Part: the plate that joins both nose casters of a driverless truck to their common pivot, so that they can rise over ramps and steps.

Measure forward from the pivot axis, sideways from the centreline, and up from the floor.
- Pivot hub: 30 mm square bar, 120 long, centre 69.35 up. The plate joins its front.
- Casters: 117 forward, 135 to each side. Round top plates, 70 across, at 63 up, 6 thick, with four M6 threads on a 38 square. The fork of each caster swivels right under them. Each wheel stands 20 off its swivel's axis, and ahead of it when the truck reverses.
- Springs: 55 forward, 38 to each side, 32 outside, pressing down on the plate. A fixed 16 mm stem runs through each; its 22 mm shoulder stops the rise at 6°.
- Rubber buffer below, on the centreline, 133 forward.
- Ceiling: a sheet 92.1 up, over the casters.

The casters push up with 720 N together at full rise. Quantity: 300 a year, indoors.

Casters and buffer meet the plate from below and the springs from above, so it can be one flat laser-cut piece of S355, 12.7 thick, with its underside on the casters at 63. It is wide over the casters, narrows to 116 at the springs, and is welded to the hub.

The ceiling decides how the casters are screwed on. At 6° the plate's front edge, 145 mm ahead of the pivot, reaches 90.8 mm, only 1.3 under the sheet. Heads standing proud would hit it, so the M6 screws sit in counterbores 6.5 deep. The 6.2 mm left under the heads lets an M6 × 12 reach 5.8 mm into the caster's 6 mm plate, without touching the swivelling fork.

The stem holes are 19 mm: free of the 16 mm stem as the plate tilts, yet small enough for the 22 mm shoulder to stop it.

Strength is no issue. Across those holes, 720 N × 82 mm on 78 × 12.7²/6 = 2,100 mm³ gives 28 MPa.

The model, in FreeCAD:

```python
"""Rocker plate."""

import FreeCAD as App
import Part
from FreeCAD import Vector

PLATE_13 = 12.7
CLEAR = {3: 3.4, 4: 4.5, 5: 5.5, 6: 6.6, 8: 9, 10: 11, 12: 13.5}  # ISO 273 medium
COUNTERBORE = {6: (11, 6.5), 8: (14.5, 8.5)}  # diameter, depth
SIDES = (-1, 1)  # left, right
CASTER_PLATE_D = 70
CASTER_BOLTS = 38
FRONT_CASTER_X = 88
FRONT_CASTER_Y = 135
PIVOT_X = 205
HUB = 30
HUB_L = 120
SPRING_X = 150
SPRING_Y = 38
GUIDE_HOLE = 19
ROCKER_FRONT_X = 60


def square(across, along=None):
    """The corners of a rectangle about the origin."""
    return [(i * across / 2, j * (along or across) / 2) for i in SIDES for j in SIDES]


def profile(corners, thickness):
    """A plate with a polygon outline; a third number rounds that corner."""
    points = [Vector(corner[0], corner[1], 0) for corner in corners]
    plate = Part.Face(Part.makePolygon(points + points[:1])).extrude(Vector(0, 0, thickness))
    for x, y, radius in (corner for corner in corners if len(corner) > 2):
        middle = Vector(x, y, thickness / 2)
        plate = plate.makeFillet(radius, [e for e in plate.Edges if e.CenterOfMass.distanceToPoint(middle) < 1e-3])
    return plate


def holes(points, d, thickness):
    """Cutters for round holes through a plate."""
    return [Part.makeCylinder(d / 2, thickness + 2, Vector(x, y, -1)) for x, y in points]


def counterbored(points, d, thickness):
    """Cutters for screw holes, counterbored from the top."""
    bore_d, depth = COUNTERBORE[d]
    bores = [Part.makeCylinder(bore_d / 2, depth + 1, Vector(x, y, thickness - depth)) for x, y in points]
    return [hole.fuse(bore) for hole, bore in zip(holes(points, CLEAR[d], thickness), bores)]


def make_rocker_plate():
    """Carries both front casters; two springs press it down.
    X runs rearward from the truck's front, with the pivot axis at 205; z = 0 is the plate's underside, 63 above the floor."""
    r = CASTER_PLATE_D / 2 + 1
    half = [(ROCKER_FRONT_X, FRONT_CASTER_Y + r, 16), (FRONT_CASTER_X + r, FRONT_CASTER_Y + r, r - 1),
            (FRONT_CASTER_X + r, HUB_L / 2 - 2, 20), (PIVOT_X - HUB / 2, HUB_L / 2 - 2)]
    other_half = [(x, -y, *radius) for x, y, *radius in reversed(half)]
    part = profile(half + other_half, PLATE_13)
    cutters = holes([(SPRING_X, s * SPRING_Y) for s in SIDES], GUIDE_HOLE, PLATE_13)
    cutters += counterbored([(FRONT_CASTER_X + x, s * FRONT_CASTER_Y + y) for s in SIDES for x, y in square(CASTER_BOLTS)], 6, PLATE_13)
    return part.cut(cutters)


result = make_rocker_plate()
Part.show(result)
```
